An industrial robot arm has its cable harness clamped at several places where the casting offers no thread at the right spot. This part carries the clamp out to the harness.

- Datum: the nearer of two M6 threads, 25 mm apart, in a flat pad. The second thread lies behind it.
- The pad ends 10 to 15 mm in front of the datum, depending on the casting, and reaches at least 8.4 mm to each side of the line of threads.
- The clamp has an M6 thread in its foot. Its screw stands 95 mm in front of the datum, in line with the threads.
- Load at the clamp: 30 N square to the pad, from 0.8 m of harness with jolts.
- One copy lies in a slot 40 mm wide that ends 116 mm in front of the datum. Another holds a lead by a cable tie instead of a clamp.
- The harness touches it and must not chafe. Oil mist and dust are present.
- 4,800 a year.

All three holes lie on one line and one plane, so a flat strip does the job without a bend. I cut it by laser from 3 mm DC01 sheet, 145 x 16 mm, with three 6.6 mm holes for M6.

When the harness pulls the strip off the pad, it stands free for 90 mm between the screw's head and the clamp. 30 N x 90 mm on a section of 16 x 3 mm gives 113 MPa and a sag of about 1 mm, which a harness does not mind. In 2 mm sheet the stress would be 253 MPa, too much for this soft steel.

At 16 mm wide it stays on the pad, passes easily into the 40 mm slot and lets a cable tie go round it. It ends 15 mm beyond the clamp's screw, 6 mm short of the slot's end. The corners are rounded to 4 mm, and tumbling takes the burr off every edge that the harness may touch. Paint keeps rust away.

CAD program (FreeCAD, mm):

```python
"""Cable strap."""

import FreeCAD as App
import Part
from FreeCAD import Vector

CLEARANCE = {4: 4.5, 5: 5.5, 6: 6.6, 8: 9, 10: 11, 12: 13.5, 16: 17.5}
SHEET = 3
STRAP_LENGTH, STRAP_HOLD, TONGUE = 110, 95, 16
CLAMP_FOOT = Vector(STRAP_HOLD, 0, 0)
STRAP_SCREWS = [Vector(-25, 0, 0), Vector(0, 0, 0)]


def flat_holes(points, m):
    return [Part.makeCylinder(CLEARANCE[m] / 2, SHEET + 2, p - Vector(0, 0, 1)) for p in points]


def cable_strap_blank():
    strap = Part.makeBox(STRAP_LENGTH + 35, TONGUE, SHEET, Vector(-35, -TONGUE / 2, 0))
    corners = [e for e in strap.Edges if e.BoundBox.ZLength > SHEET / 2]
    return strap.makeFillet(4, corners)


part = cable_strap_blank().cut(flat_holes(STRAP_SCREWS + [CLAMP_FOOT], 6))

result = part
Part.show(result)
```
